- Turns a load port key's quarter turn into the stroke of two latch arms in a pod's door.
- Datum: the key's axis; heights from the door's inner face.
- Key head 13 x 4, up to 1.7 N m, 90°.
- The arms lie on opposite sides. Their 5 mm pins reach down to height 7.8 from arms at height 11, and must move from radius 18.3 to 28. Pushing on a latched arm must not turn the cam.
- Bearings: 19.3 bores, in the housing up to height 7.5 and in the cover from 14.1. Housing floor at 3, cover at 16.1.
- A fixed 7 mm peg at radius 36 has to stop both ends of the turn.
- A leaf spring's nose, free at radius 33, should hold both ends.
- Angles, anticlockwise as seen from outside the door: arms at 90° and 270°, peg at -30°, nose at 180°. The cam turns anticlockwise to latch.
- Runs without grease; washed. 100,000 a year, two to a door.

Dry sliding under load points to unfilled PEEK, and the tracks make it a moulding. The disc is 72 across and 3 thick, on a hollow 19 hub that runs in both bearings.

Each track is an arc of radius 20 whose centre lies 8 off the axis. That gives 20 + 8 = 28 at one end and √(20² − 8²) = 18.3 a quarter turn later. At 28 the track runs square to the arm, so a push on the arm makes no torque. The tracks also pull the arms back, which saves return springs.

A slot in the rim meets the peg at both ends. It is 7.6 wide. At 7, like the peg, its floor at radius 32.5 would have no clearance, while the hub can shift 0.15 in its bores: the cam would rub on the peg all through the turn. The floor at 32.2 leaves 0.3, and still 0.15 when the hub has shifted. The slot's arc is about 0.5° shorter at each end, so that its wider ends still stop the cam 90° apart. Two notches, 10.9 wide at the rim and 2.5 deep, take the leaf's nose. They are wide because the key has about 6° of slack either way between its two driving walls, and the spring must pull the cam through that. At about 7° the nose is close to the notch's crest; test it on first shots.

The part in FreeCAD (millimetres):

```python
"""Latch cam."""

import FreeCAD as App
import Part
from FreeCAD import Vector
from math import atan2, cos, degrees, radians, sin, sqrt, tan

FIT_DRAFT = 0.6
PLATE = 3
DOOR_T = 18.6
COVER_T = 2.5
KEY_SLOT = (14, 5.3)
CAM_R, CAM_Z, CAM_T, HUB_D, STOP_D, STOP_ANGLE, KEY_TURN = 36, 7.6, 3, 19, 7, -30, 90
TRACK_R, TRACK_OFFSET, FOLLOWER_D = 20, 8, 5
PLAY = 0.3
DETENT = 2.5
DETENT_W = 13
COVER_Z = DOOR_T - COVER_T
FOLLOWER_IN = sqrt(TRACK_R**2 - TRACK_OFFSET**2)
HALVES = [0, 180]
ORIGIN, UP = Vector(0, 0, 0), Vector(0, 0, 1)


def boss(d, z0, z1, draft):
    """A round boss or pocket, d across at z0, that narrows toward z1."""
    height = abs(z1 - z0)
    axis = UP if z1 > z0 else -UP
    return Part.makeCone(d / 2, d / 2 - height * tan(radians(draft)), height, Vector(0, 0, z0), axis)


def drafted(width, depth, y, z0, z1, draft):
    """A rib of width by depth at z0, centred on y, that narrows toward z1."""
    wires = []
    for z, inset in ((z0, 0), (z1, abs(z1 - z0) * tan(radians(draft)))):
        dx, dy = width / 2 - inset, depth / 2 - inset
        wires.append(Part.makePolygon([
            Vector(-dx, y - dy, z), Vector(dx, y - dy, z),
            Vector(dx, y + dy, z), Vector(-dx, y + dy, z), Vector(-dx, y - dy, z),
        ]))
    return Part.makeLoft(wires, True, True)


def arc_slot(x, radius, start, size, width):
    """A round-ended slot through the cam, along an arc centred on (x, 0)."""
    def at(r, angle, along=0):
        a = radians(angle)
        return Vector(x + r * cos(a) - along * sin(a), r * sin(a) + along * cos(a), CAM_Z)

    inner, outer = radius - width / 2, radius + width / 2
    middle, end = start + size / 2, start + size
    arcs = [
        Part.Arc(at(outer, start), at(outer, middle), at(outer, end)),
        Part.Arc(at(outer, end), at(radius, end, width / 2), at(inner, end)),
        Part.Arc(at(inner, end), at(inner, middle), at(inner, start)),
        Part.Arc(at(inner, start), at(radius, start, -width / 2), at(outer, start)),
    ]
    return Part.Face(Part.Wire([arc.toShape() for arc in arcs])).extrude(Vector(0, 0, CAM_T))


floor, top = PLATE + PLAY, COVER_Z - PLAY

disc = Part.makeCylinder(CAM_R, CAM_T, Vector(0, 0, CAM_Z))
disc.rotate(ORIGIN, UP, STOP_ANGLE - KEY_TURN / 2)  # puts the seam in the stop slot

cuts = []
# eccentric tracks, on dead centre when latched
track = arc_slot(TRACK_OFFSET, TRACK_R, -3, degrees(atan2(FOLLOWER_IN, -TRACK_OFFSET)) + 6, FOLLOWER_D + PLAY)
for half in HALVES:
    cuts.append(track.rotated(ORIGIN, UP, half))
# the stop slot clears the peg's side by more than the hub's play, and its ends meet the peg
trim = degrees(PLAY / CAM_R)
cuts.append(arc_slot(0, CAM_R, STOP_ANGLE - KEY_TURN + trim, KEY_TURN - 2 * trim, STOP_D + 2 * PLAY))

# notches wider than the key's backlash, their flanks run on past the rim
notch = Part.Face(Part.makePolygon([
    Vector(CAM_R - DETENT, 0, CAM_Z),
    Vector(CAM_R + DETENT, -DETENT_W, CAM_Z),
    Vector(CAM_R + DETENT, DETENT_W, CAM_Z),
    Vector(CAM_R - DETENT, 0, CAM_Z),
])).extrude(Vector(0, 0, CAM_T))
for angle in (180 - KEY_TURN, 180):
    cuts.append(notch.rotated(ORIGIN, UP, angle))

cam = disc.cut(cuts)
cam = cam.multiFuse([
    boss(HUB_D, CAM_Z, floor, FIT_DRAFT),
    boss(HUB_D, CAM_Z + CAM_T, top, FIT_DRAFT),
]).removeSplitter()

pocket = boss(HUB_D - 3.6, top, floor + 2.5, FIT_DRAFT)
pocket.rotate(ORIGIN, UP, 28)  # puts the seam behind a key wall
cam = cam.cut(pocket)

# the key drives these two walls
walls = [
    drafted(15.4, 1.8, y, floor + 2.5, top, FIT_DRAFT)
    for y in (KEY_SLOT[1] / 2 + 0.9, -KEY_SLOT[1] / 2 - 0.9)
]
cam = cam.multiFuse(walls).removeSplitter()

result = cam
Part.show(result)
```
